Base of a toy's infrared receiver, made for a 4 x 4 field of studs (4.88 x 1.7 mm, 8 mm pitch). In this toy it stands on seven of them: the row at y = -12 and the column at x = -12. Datum: middle of the foot, outlets toward -y.

- Cover: 31.8 square, starts at height 6.4, inner faces 14.6 from the middle. A cross wall inside it, from y = 0.1 to 1.4, reaches down to 8.3. Side windows at y = 5, 5.2 wide, lower edge at 16.35.
- Circuit board: upright, 26 wide, 1 thick, front face at y = 9.1, foot at 3.3. It slides in from behind.
- Eight contact strips, 1 x 0.3, run along y at height 7.2, at x = ±8 with offsets of ±1.1 and ±3.3. Each widens to 1.7 between y = -8.4 and -7.1. Their front ends turn up at y = -10.75, to height 11.2, through slots in the cover. They must not shift when plugs go on.
- Ribbon, 5.6 x 1.4, at x = 0, height 7.2. The cover's ridges press on it at y = -1.6 and 0.6, down to 7.68. It may be pulled with 4.5 N.

Indoors; 50,000 a year.

Board, contacts, ribbon and cover are all placed from this piece, so I mould it in one, in ABS, which also grips the studs. Below a 1.3 mm floor it has walls and nine tubes like any studded piece. Above it is an open tray.

Three combs hold the strips in slots 0.04 narrower than they are. The widened part sits between the first two combs with 0.085 at each end, so it cannot slide further. Two guides keep the board's edges, and two stops end its travel at y = 9.05.

The ribbon lies on two ribs right under the cover's ridges. Their teeth leave 0.95 mm for its 1.4, so a pull ends there.

Two hooks, 5 wide and reaching up to height 18, snap into the windows. They bend by up to 0.5 over the 10 mm that stand free above the tray's wall, about 1 % strain where they are 1.3 thick, which ABS takes repeatedly. Four lugs locate the cover. A slide at each side forms a hook's barb.

Two posts on the last comb guide the cover down. They end at x = ±4, because the slots beside them flare to ±4.02 at the top: posts out to the strips' edges at ±4.2 would overhang the flare by 0.14 mm and catch in the mould.

The model, in FreeCAD:

```python
"""Receiver base."""

import math
import FreeCAD as App
import Part
from FreeCAD import Vector

PITCH = 8
PLATE = 3.2
PLAY = 0.2
WALL = 1.5
ROOF = 1.3
TUBE_D = 6.5
TUBE_BORE = 4.6
DRAFT = 0.5
SLANT = math.tan(math.radians(DRAFT))
CORE_DRAFT = 0.75
EDGE = 0.15
CONTACT_PITCH = 2.2
CONTACT_X = [(k - 1.5) * CONTACT_PITCH for k in range(4)]
CONTACT = (1, 0.3)  # width, thickness
CONTACT_Y = -2.75
SLOT_MOUTH = 0.55
RIBBON_WAY = (6.2, 1.5)  # width, height
BEND_R = 0.9
CONTACT_PAD = (1.3, 2.6)  # its start and end, from the bend
TOOTH = (0.9, 0.2)  # foot, crest
PINCH = 0.95
RX_W = 4 * PITCH - PLAY
RX_BASE = 2 * PLATE
RX_WALL = 1.3
RX_HOOK = (5, 5, 18)  # y, width and height of the base's hooks
RX_CATCH_Z = RX_HOOK[2] - 1.6
RX_TEETH_Y = (-1.6, 0.6)
RX_RIB = 1.1
RX_GUIDE_Z = 12
RX_LEAD_Z = RX_BASE + 0.8
RX_BOARD = (26, 3.3, 30.4, 8, 34.2)  # width, foot, shoulder, width and top of the tab
RX_BOARD_Y = 9.1
RX_CONTACT_X = [side * PITCH + x for side in (-1, 1) for x in CONTACT_X]
RX_CONTACT_Y = CONTACT_Y - PITCH + BEND_R + CONTACT[1] / 2
RX_COMB_Y = (RX_CONTACT_Y + CONTACT_PAD[0] - 0.05 - RX_RIB, RX_CONTACT_Y + CONTACT_PAD[1] + 0.05, PLAY / 2 + RX_WALL + 0.1)


def block(x0, x1, y0, y1, z0, z1):
    """A square feature between two corners."""
    return Part.makeBox(abs(x1 - x0), abs(y1 - y0), abs(z1 - z0), Vector(min(x0, x1), min(y0, y1), min(z0, z1)))


def prism(points, direction):
    """A closed outline, extruded."""
    return Part.Face(Part.makePolygon(points + points[:1])).extrude(direction)


def drafted(x0, x1, y0, y1, z0, z1, angle=DRAFT):
    """A square feature that has its full size at z0 and draws in toward z1."""
    x0, x1 = sorted((x0, x1))
    y0, y1 = sorted((y0, y1))
    draw = abs(z1 - z0) * math.tan(math.radians(angle))
    outlines = []
    for z, d in ((z0, 0), (z1, draw)):
        points = [Vector(x0 + d, y0 + d, z), Vector(x1 - d, y0 + d, z), Vector(x1 - d, y1 - d, z), Vector(x0 + d, y1 - d, z)]
        outlines.append(Part.makePolygon(points + points[:1]))
    return Part.makeLoft(outlines, True, True)


def underside(long, wide, depth):
    """The room under a piece of long x wide studs, less the tubes that grip the studs below."""
    x, y = (long * PITCH - PLAY) / 2 - WALL, (wide * PITCH - PLAY) / 2 - WALL
    draw = depth * SLANT
    places = [Vector((i - (long - 2) / 2) * PITCH, (j - (wide - 2) / 2) * PITCH, 0)
              for i in range(long - 1) for j in range(wide - 1)]
    tubes = [Part.makeCone(TUBE_D / 2, TUBE_D / 2 + draw, depth, p) for p in places]
    bores = [Part.makeCone(TUBE_BORE / 2, TUBE_BORE / 2 - draw, depth, p) for p in places]
    return drafted(-x, x, -y, y, 0, depth).cut(tubes).fuse(bores)


def blank(long, wide, height):
    """The outside of a piece of long x wide studs."""
    x, y = (long * PITCH - PLAY) / 2, (wide * PITCH - PLAY) / 2
    body = drafted(-x, x, -y, y, 0, height)
    return body.makeChamfer(EDGE, [e for e in body.Edges if e.CenterOfMass.z > height - 0.01])


def pinch_teeth(places, z, way, height):
    """Teeth across a ribbon whose middle lies at z: above it if way is 1, and below it if -1."""
    foot, crest = TOOTH
    x = -RIBBON_WAY[0] / 2
    z0 = z + way * PINCH / 2
    z1 = z0 + way * height
    return [prism([Vector(x, y - crest / 2, z0), Vector(x, y + crest / 2, z0),
                   Vector(x, y + foot / 2, z1), Vector(x, y - foot / 2, z1)],
                  Vector(RIBBON_WAY[0], 0, 0)) for y in places]


inside = RX_W / 2 - WALL
y, width, top = RX_HOOK
base = blank(4, 4, RX_BASE)
base = base.cut(underside(4, 4, PLATE - ROOF))
base = base.cut(drafted(-inside, inside, -inside, inside, RX_BASE, PLATE))

features = []
# the board slides forward onto the contacts' legs, between two guides and up to two stops
for side in (-1, 1):
    features.append(drafted(side * (RX_BOARD[0] / 2 + 0.1), side * (inside + 0.1), RX_BOARD_Y - 0.4, RX_BOARD_Y + 3, PLATE, RX_BASE - 0.2))
    features.append(block(side * (RX_BOARD[0] / 2 - 3), side * (RX_BOARD[0] / 2 - 1), RX_BOARD_Y - 1.35, RX_BOARD_Y - 0.05, PLATE, PLATE + 1.6))
# the contacts are pressed into three combs; two posts on the last one guide the shell down over their heads
seat, comb = RX_LEAD_Z - CONTACT[1] / 2, RX_LEAD_Z + 0.7
near, far = RIBBON_WAY[0] / 2 + 0.05, 2 * PITCH - RIBBON_WAY[0] / 2 - 0.05
for side in (-1, 1):
    for front in RX_COMB_Y:
        features.append(drafted(side * near, side * far, front, front + RX_RIB, PLATE, comb))
    # a post ends short of the flared slot beside it, and so leaves the mould
    features.append(drafted(side * near, side * (PITCH + CONTACT_X[0] - CONTACT[0] / 2 - 0.2), front, front + RX_RIB, PLATE, RX_GUIDE_Z))
base = base.fuse(features).removeSplitter()
# the front edges on top of the two posts
mouths = [e for e in base.Edges
          if e.CenterOfMass.z > RX_GUIDE_Z - 0.01 and e.CenterOfMass.y < RX_COMB_Y[-1] + 0.2]
base = base.makeChamfer(SLOT_MOUTH, mouths)

grip = CONTACT[0] / 2 - 0.02
outline = [(-grip, 0), (grip, 0), (grip, 0.4), (grip + 0.2, comb - seat), (-grip - 0.2, comb - seat), (-grip, 0.4)]
slots = [prism([Vector(x + u, RX_COMB_Y[0], seat + v) for u, v in outline],
               Vector(0, RX_COMB_Y[-1] + RX_RIB - RX_COMB_Y[0], 0)) for x in RX_CONTACT_X]
base = base.cut(slots)

features = []
# two toothed ribs carry the ribbon, close to the hooks
saddle = RX_LEAD_Z - RIBBON_WAY[1] / 2
for at in RX_TEETH_Y:
    features.append(drafted(-near, near, at - RX_RIB / 2, at + RX_RIB / 2, PLATE, saddle))
features += pinch_teeth(RX_TEETH_Y, RX_LEAD_Z, -1, (RIBBON_WAY[1] - PINCH) / 2)
# two hooks snap into the shell; four lugs locate it
hook = [(inside - 1.25, PLATE), (inside + 0.1, PLATE), (inside, RX_CATCH_Z), (inside + 0.6, RX_CATCH_Z), (inside + 0.6, RX_CATCH_Z + 0.4),
        (inside, top), (inside - 1.05, top)]
for side in (-1, 1):
    features.append(prism([Vector(side * u, y - width / 2, v) for u, v in hook], Vector(0, width, 0)))
for way, high in ((-1, RX_BASE + 1.2), (1, RX_GUIDE_Z - 1.5)):
    for side in (-1, 1):
        lug = drafted(-1.2, 1.2, -0.7, 0.7, PLATE, high, CORE_DRAFT)
        features.append(lug.translated(Vector(side * (RX_W - 7) / 2, way * (inside - 0.55), 0)))
base = base.fuse(features).removeSplitter()

result = base
Part.show(result)
```
